This end plate carries the driven end of a drum that stores drone batteries. Positions run inward from its outer face, on the drum's axis. A 33.5 × 58.5 mm servo, 10.6 Nm at stall, turns the magazine on the axis; its case hangs 44.75 mm below it, with four M2.5 threads in its back, ±11 mm across, 40 mm below and 9 mm above, and its cable socket there 22 mm below. Turning cradles reach a radius of 104 mm from 51 mm on, and 115 mm from 54 mm on. The packs lie loose in them from 61 mm on, reach 118 mm, and slide on the shells where they hang down. Shells of 119 mm inner radius are screwed on at 47 mm, and a trim band on the outer face. The hatch starts at 53 mm. A finger servo, 20 × 34 × 23 mm, has its axis 130.5 mm up at 36 mm. Its back, 30 mm to the left of the drum's axis as seen from outside, has two M2 threads, 7 mm above its own axis at 14 mm and 7 mm below it at 43 mm, and a cable socket level with it at 23 mm. The plate stands on a 30 mm cross bar, centred at 56 mm, its top 149 mm down, with two M6 screws at ±22 mm. Two a year.

Servo seats, foot and rim in one piece would be a great deal of milling, so this is a PETG print, made on its end wall.

The wall is 4 mm thick, with five 56 mm holes to save material. A jammed magazine turns the servo's case with 10.6 Nm; over its 58.5 mm length that is a couple of 180 N. A frame 20 mm high with 3 mm walls takes it, so the four small screws mainly hold the case in.

The rim's outside radius is 119 mm, to seat the shells. Its inside radius is 110 mm, which clears the cradles by 6 mm. It is 9 mm thick where screws enter, at the outer face and near 47 mm, and thinned to 4 mm between.

The foot is 68 mm wide and reaches 71 mm inward, so it covers the whole bar. Beyond the rim its top is hollowed to a radius of 119 mm, which clears the cradles by 4 mm and seated packs by 1 mm. That is flush with the shells, so a pack that hangs down slides across it. Two 7 mm holes take threaded inserts. On top a bracket seats the finger's servo, beside an 11 mm slot for the finger, and the rim is bevelled towards the hatch to guide a pack in.

The model, in CadQuery:

```python
"""Drive plate. z runs inward from the outer face and y is up on the drum; the finished piece is turned a quarter, so that up lies along -x."""

from math import cos, radians, sin
import cadquery as cq

BAR = 30
HALF = BAR / 2
CLEAR = {2: 2.4, 2.5: 2.9, 3: 3.4, 4: 4.5, 5: 5.5, 6: 6.6, 8: 9}
PILOT = {2.9: 2.3, 3.5: 2.8, 4.2: 3.3}  # thread-forming screws in plastic
FRAME_Z = 310
POST_L = 80
RAIL_PITCH = POST_L + BAR
FRAME_TOP = FRAME_Z + RAIL_PITCH + BAR
PLATFORM_X = 206
BASE_HOLE_Z = 26
TIE_BAR_X = 82
FOOT_SCREW_Y = 22
SERVO_W = 33.5
SERVO_X = (-13.75, 44.75)
SERVO_HOLES = [(x, y) for x in (40, -9) for y in (-11, 11)]
MICRO_W = 20
MICRO_X = (-9.5, 24.5)
MICRO_Z = (-26, -3)
MICRO_HOLES, SERVO_SOCKET, MICRO_SOCKET = [(22, -7), (-7, 7)], 22, 13
DRUM_X = 68
DRUM_Z = 640
DRUM_R = 123
DRUM_WALL = 4
BAND_L = 36
BAND_SCREWS = (-55, 0, 55)
END_R, END_BORE, END_WALL, HATCH = DRUM_R - DRUM_WALL, 110, 4, (53, 178)
SHELL_SCREW_Z = (47, 184)
SHELL_SCREW_ANGLES = (-35, 42, 55, 68)
FOOT_HALF = 34
FOOT_Y = FRAME_TOP + BASE_HOLE_Z + HALF - DRUM_Z
FOOT_Z = [PLATFORM_X + side * TIE_BAR_X - DRUM_X for side in (-1, 1)]
HATCH_BEVEL = 6
FINGER_Y = 130.5
FINGER_Z = (36, 195)
FINGER_T = 8
FINGER_GAP = 11


def polar(radius, angle):
    return radius * cos(radians(angle)), radius * sin(radians(angle))


def block(x0, x1, y0, y1, z0, z1):
    """A box between two corners."""
    return cq.Workplane("XY").box(x1 - x0, y1 - y0, z1 - z0, centered=False).translate((x0, y0, z0))


def pins(points, d, length, z=0):
    """Upright cylinders, to be cut as holes."""
    return cq.Workplane("XY", origin=(0, 0, z)).pushPoints(points).circle(d / 2).extrude(length)


# The rim of an end plate, with its foot, the pilot holes for the shells, the seat of a finger's servo and the finger's slot.
rim = HATCH[0]
seat = FINGER_Y - MICRO_W / 2
back = FINGER_T / 2 - MICRO_Z[0]
seat_top = FINGER_Z[0] - MICRO_X[0]

plate = (
    cq.Workplane("XY")
    .circle(END_R)
    .extrude(rim)
    .union(block(-FOOT_HALF, FOOT_HALF, FOOT_Y, -END_BORE, 0, FOOT_Z[0] + HALF))
    .union(block(FINGER_T / 2 - MICRO_Z[1], back + 4, END_BORE, seat, 0, seat_top))
    .union(block(back, back + 4, seat, seat + MICRO_W, 0, seat_top))
    .cut(block(-FINGER_GAP / 2, FINGER_GAP / 2, END_BORE - 2, END_R, FINGER_Z[0] - 8, rim))
)

bevel = (
    cq.Workplane("YZ", origin=(-back - 4, 0, 0))
    .polyline([(END_BORE - 3, rim), (seat, rim), (seat, rim - HATCH_BEVEL)])
    .close()
    .extrude(2 * (back + 4))
)
micro_holes = (
    cq.Workplane("YZ", origin=(back, 0, 0))
    .pushPoints([(FINGER_Y - y, FINGER_Z[0] - x) for x, y in MICRO_HOLES])
    .circle(CLEAR[2] / 2)
    .extrude(4)
)
micro_socket = (
    cq.Workplane("YZ", origin=(back, 0, 0))
    .center(FINGER_Y, FINGER_Z[0] - MICRO_SOCKET)
    .circle(5)
    .extrude(4)
)
foot_holes = (
    cq.Workplane("XZ", origin=(0, FOOT_Y, 0))
    .pushPoints([(side * FOOT_SCREW_Y, FOOT_Z[0]) for side in (-1, 1)])
    .circle(3.5)
    .extrude(-14)
)
plate = plate.cut(bevel).cut(micro_holes).cut(micro_socket).cut(foot_holes)

for angle in SHELL_SCREW_ANGLES:
    for turn in (angle, 180 - angle):
        inward = cq.Plane(
            origin=(*polar(END_R + 1, turn), SHELL_SCREW_Z[0]),
            xDir=(0, 0, 1),
            normal=(*polar(-1, turn), 0),
        )
        plate = plate.cut(cq.Workplane(inward).circle(PILOT[2.9] / 2).extrude(12))

# The bore and the groove inside the rim
groove = (
    cq.Workplane("XZ")
    .polyline([
        (END_BORE, 12),
        (END_R - END_WALL, 12),
        (END_R - END_WALL, BAND_L),
        (END_BORE, BAND_L + 6),
    ])
    .close()
    .revolve(360, (0, 0, 0), (0, 1, 0))
)
plate = (
    plate
    .cut(pins([(0, 0)], 2 * END_BORE, rim - END_WALL, END_WALL))
    .cut(pins([(0, 0)], 2 * END_R, BAR, rim))
    .cut(groove)
)

# The servo's frame and the holes through the wall
half = SERVO_W / 2 + 0.25
frame = block(-half - 3, half + 3, -SERVO_X[1] - 3.25, -SERVO_X[0] + 3.25, END_WALL, 24).edges("|Z").fillet(3)
plate = (
    plate
    .union(frame)
    .cut(block(-half, half, -SERVO_X[1] - 0.25, -SERVO_X[0] + 0.25, END_WALL, 24))
    .cut(pins([(y, -x) for x, y in SERVO_HOLES], CLEAR[2.5], END_WALL))
    .cut(pins([(0, -SERVO_SOCKET)], 16, END_WALL))
    .cut(pins([polar(68, angle) for angle in (-30, 30, 90, 150, 210)], 56, END_WALL))
    .cut(pins(
        [polar((END_R + END_BORE) / 2, side + angle) for side in (0, 180) for angle in BAND_SCREWS],
        PILOT[2.9],
        10,
    ))
)

# The piece turned a quarter, so that its long side lies along the printer's bed.
result = plate.rotate((0, 0, 0), (0, 0, 1), 90)
```
